- Job: hold a servo motor's stator, keep both end shields in line, and carry off the motor's heat, about 90 W, to still air and into both shields.
- Datum: front joint face and motor axis. Angles run anticlockwise from the right, seen from the front.
- Front shield: spigot 77.94 mm, 7 long, with O-ring. Rear shield: the same at 83.94 mm, its joint face 133 mm back.
- Each shield: four M5 screws on a 98 mm circle at 45, 135, 225 and 315°, reaching 11.5 mm in; one 3 mm dowel on a 96 mm circle, 5 mm in, at 217° (front) or 37° (rear).
- Stator: 80 mm across, 60 long, front end 36.5 mm back. Back grooves 2 mm deep: 5.4 wide at 135°, 6.1 wide at 315°.
- Rating plate on the 180° side, centred 46.3 mm back, with 2 mm pins 71 by 49 mm apart.
- Torque 6.7 N m; metal up to 110 °C.
- Room: 100 mm square. 1,500 a year.

Heat and a constant section point to an extrusion in 6063-T6, with fins 1.8 mm wide and four corner lobes thick enough for the M5 threads. The lobes reach further along the sides, so the rating plate's pins find metal.

At 110 °C in air of 40 °C the housing itself sheds about 58 W: 32 W by convection (0.067 m² x 6.8 W/m²K x 70 K) and 26 W by radiation (0.043 m² x 610 W/m²). The other 32 W go through the joint faces into the shields. The radiation needs black paint on the outside, as bare aluminium would give only about 3 W; the joint faces and fits stay bare.

The stator seat is bored to 79.91 mm. The 0.09 mm fit stretches the wall by 0.09 / 80, about 79 MPa, and stays tight to about 122 °C. At 150 °C the bore opens by 0.24 mm, so the stack slides in.

It enters from the rear, through an 84 mm bore that also takes the rear spigot, and stops on the step down to the 78 mm front bore. A hole at 315°, 96 mm back, takes a 6 mm guide pin that fits only the wide groove. An M5 thread at 135°, 65 mm back, takes a set screw that locks the stack.

CAD program (build123d, mm):

```python
"""Housing. Z = 0 is the front joint face, and Z points to the front.

Places named _X count from the motor's flange face, 45 mm ahead of the joint face; HOUSING_X takes that off.
"""

import math
from build123d import *

FRAME = 92
TIE_R = 49  # circle of the M5 screws that hold the shields
TIE_ANGLES = (45, 135, 225, 315)
TIE_THREAD_DEPTH = 14
DOWEL_L = 10
DOWEL_R = 48
DOWEL_ANGLES = (217, 37)
DOWEL_SEAT = 2.98
LEAD_IN = 0.5
FLANGE_T = 8
NECK_L = 29.5
BACK_PLATE_T = 7.5
HOUSING_X = -(FLANGE_T + NECK_L + BACK_PLATE_T)
FRONT_REGISTER_D = 78
HOUSING_L, TUBE_D, HOUSING_CORNER_D = 133, 91, 107
FIN_W, FIN_AT = 1.8, (11.5, 19.4)
LOBE_FROM_TOP, LOBE_FROM_SIDE = 26.5, 22.6  # the sides have lands for the rating plate
EXTRUSION_R = 0.5
REAR_REGISTER_D = 84
SHRINK_FIT = 0.09  # stays tight when the aluminium is hot
LOCK_X, LOCK_ANGLE, LOCK_MOUTH_D = -110, 135, 6.5  # M5 set screw that keys the stator
LOCK_HOLE_L = 16
GUIDE_X, GUIDE_ANGLE = -141, LOCK_ANGLE + 180  # a pin at the mouth of the stator's seat guides the stack in
GUIDE_SEAT = 5.98
PLATE_X = -91.3
PLATE_PINS = (71, 49)
PIN_D = 2
PIN_HOLE_DEPTH = 6
STACK_X, LAMINATIONS, LAMINATION_T = -81.5, 120, 0.5
STACK_L = LAMINATIONS * LAMINATION_T
STATOR_D = 80
HIGH = (Align.CENTER, Align.CENTER, Align.MAX)


def polar(radius, degrees):
    return radius * math.cos(math.radians(degrees)), radius * math.sin(math.radians(degrees))


def square(pitch):
    return [(sx * pitch / 2, sy * pitch / 2) for sx, sy in ((1, 1), (-1, 1), (-1, -1), (1, -1))]


def section(points):
    """Half section for a revolve about Z. A third number rounds that corner."""
    with BuildSketch(Plane.XZ) as half:
        with BuildLine():
            Polyline([p[:2] for p in points], close=True)
        make_face()
        for r, z, radius in (p for p in points if len(p) == 3):
            fillet(half.vertices().sort_by_distance((r, z, 0))[0], radius)
    return half.sketch


TIES = [polar(TIE_R, angle) for angle in TIE_ANGLES]
FRONT_DOWEL, REAR_DOWEL = (polar(DOWEL_R, angle) for angle in DOWEL_ANGLES)
STATOR_SEAT_Z = STACK_X - HOUSING_X
HOUSING_BORE = [  # rear register, stator seat, stator shoulder and front register
    (REAR_REGISTER_D / 2 + LEAD_IN, -HOUSING_L), (REAR_REGISTER_D / 2, 1.5 - HOUSING_L), (REAR_REGISTER_D / 2, STATOR_SEAT_Z - STACK_L - 4),
    ((STATOR_D - SHRINK_FIT) / 2, STATOR_SEAT_Z - STACK_L - 1), ((STATOR_D - SHRINK_FIT) / 2, STATOR_SEAT_Z),
    (FRONT_REGISTER_D / 2, STATOR_SEAT_Z), (FRONT_REGISTER_D / 2, -1.5), (FRONT_REGISTER_D / 2 + LEAD_IN, 0)]
PLATE_PIN_AT = [(PLATE_X + sx * PLATE_PINS[0] / 2, sz * PLATE_PINS[1] / 2) for sx in (1, -1) for sz in (1, -1)]


def housing_outline():
    """The extruded section: a tube with two fins each side of every face and four corner lobes."""
    with BuildSketch() as outline:
        with Locations(*[(sx * (LOBE_FROM_TOP + FRAME / 2), sy * (LOBE_FROM_SIDE + FRAME / 2)) for sx, sy in square(2)]):
            Rectangle(FRAME, FRAME)
        for at in FIN_AT:
            with Locations((at, 0), (-at, 0)):
                Rectangle(FIN_W, FRAME)
            with Locations((0, at), (0, -at)):
                Rectangle(FRAME, FIN_W)
        Circle(TUBE_D / 2)
        Rectangle(FRAME, FRAME, mode=Mode.INTERSECT)
        Circle(HOUSING_CORNER_D / 2, mode=Mode.INTERSECT)
        fillet([v for v in outline.vertices() if math.hypot(v.X, v.Y) < HOUSING_CORNER_D / 2 - 0.1], EXTRUSION_R)
    return outline.sketch


with BuildPart() as housing:
    extrude(housing_outline(), amount=HOUSING_L, dir=(0, 0, -1))
    revolve(section([(0, -HOUSING_L), *HOUSING_BORE, (0, 0)]), Axis.Z, mode=Mode.SUBTRACT)
    with Locations(Plane.XY, Plane.XY.offset(-HOUSING_L)):
        with Locations(*TIES):
            Hole(5 / 2, TIE_THREAD_DEPTH)
    with Locations(FRONT_DOWEL, (*REAR_DOWEL, -HOUSING_L)):
        Hole(DOWEL_SEAT / 2, DOWEL_L / 2)
    with Locations(Plane((*polar(HOUSING_CORNER_D / 2, LOCK_ANGLE), LOCK_X - HOUSING_X), z_dir=polar(1, LOCK_ANGLE))):
        Hole(5 / 2, LOCK_HOLE_L)
        Cone(0, LOCK_MOUTH_D / 2, LOCK_MOUTH_D / 2, align=HIGH, mode=Mode.SUBTRACT)
    with Locations(Plane((*polar(HOUSING_CORNER_D / 2, GUIDE_ANGLE), GUIDE_X - HOUSING_X), z_dir=polar(1, GUIDE_ANGLE))):
        Hole(GUIDE_SEAT / 2, LOCK_HOLE_L)
    with Locations(*[Plane((-FRAME / 2, z, x - HOUSING_X), z_dir=(-1, 0, 0)) for x, z in PLATE_PIN_AT]):
        Hole(PIN_D / 2, PIN_HOLE_DEPTH)

result = housing.part
```
